Liquid spilled on the top deck of a laboratory centrifuge must not run into the electrics below, where the chamber's bowl hangs through the deck.

- The deck is flat, with a round hole 251 mm across.
- The bowl's rim is 1 mm stainless steel, flat underneath from radius 124 to radius 140.
- Six standoffs, 4.2 mm in diameter, stand on radius 136, 60° apart. They are pressed into holes through the deck, and their M3 threads run right through. They rise 2 mm above the deck, and the rim is screwed down hard on them.
- The rim is spun metal and may be slightly wavy, so the seal must follow it under light pressure.
- The bowl comes out for service; the seal should stay in place.
- Room temperature to about 40 °C, water, samples and disinfectant.
- 150 a year.

The standoffs fix the gap at 2 mm, so the squeeze depends only on the free thickness. 3 mm closed-cell EPDM sponge is pressed by a third: enough to follow a wavy rim, and soft enough not to bend 1 mm steel between six screws. Closed cells don't soak up liquid.

The ring is cut in one piece, so it has no joint to leak. It runs from radius 126, just clear of the deck's hole, to the rim's edge at 140. Its back is self-adhesive and stays on the deck when the bowl is lifted.

At each standoff a 4.7 mm slot opens to the outer edge. A closed hole would leave a strip only 1.65 mm wide outside it, which would tear. Inside the slots a band of at least 7.6 mm runs unbroken all round, and that band is the seal.

The six standoffs stand outside that band, on the wet side. Liquid can seep down their threads and press joints, two of which lie right above the mains boards, and the gasket can't stop it. So both paths need sealing of their own. The rim's screws go in with medium threadlocker, which fills their threads, fresh each time the bowl goes back. The deck's designer is asked for a bead of sealant round each standoff under the deck, over the press joint and clear of the thread. It is laid before the housing goes on, and reaches at most 3 mm out from the standoff: the guard ring stands 3.9 mm away, only 0.5 mm below the deck. Until the deck has that bead, a spill can still reach the boards by the press joints.

CAD program (build123d, mm):

```python
"""Bowl gasket. Closed-cell EPDM sponge, drawn free. The bowl's rim is screwed down on the deck's standoffs, and squeezes it by a third."""

from build123d import *

FIT_GAP = 0.5
STANDOFF_HOLE = {3: 4.2, 4: 7.1}
BOWL_RIM_R = 140
GASKET_R = 126
GASKET_T = 3
BOWL_SCREW_R, BOWL_SCREWS = 136, 6

with BuildPart() as gasket:
    with BuildSketch():
        Circle(BOWL_RIM_R)
        Circle(GASKET_R, mode=Mode.SUBTRACT)
        with PolarLocations(BOWL_RIM_R, BOWL_SCREWS):  # the standoffs stay wet: threadlocker must seal their threads, and sealant under the deck their press joints
            SlotCenterToCenter(2 * (BOWL_RIM_R - BOWL_SCREW_R), STANDOFF_HOLE[3] + FIT_GAP, mode=Mode.SUBTRACT)
    extrude(amount=GASKET_T)

result = gasket.part
```
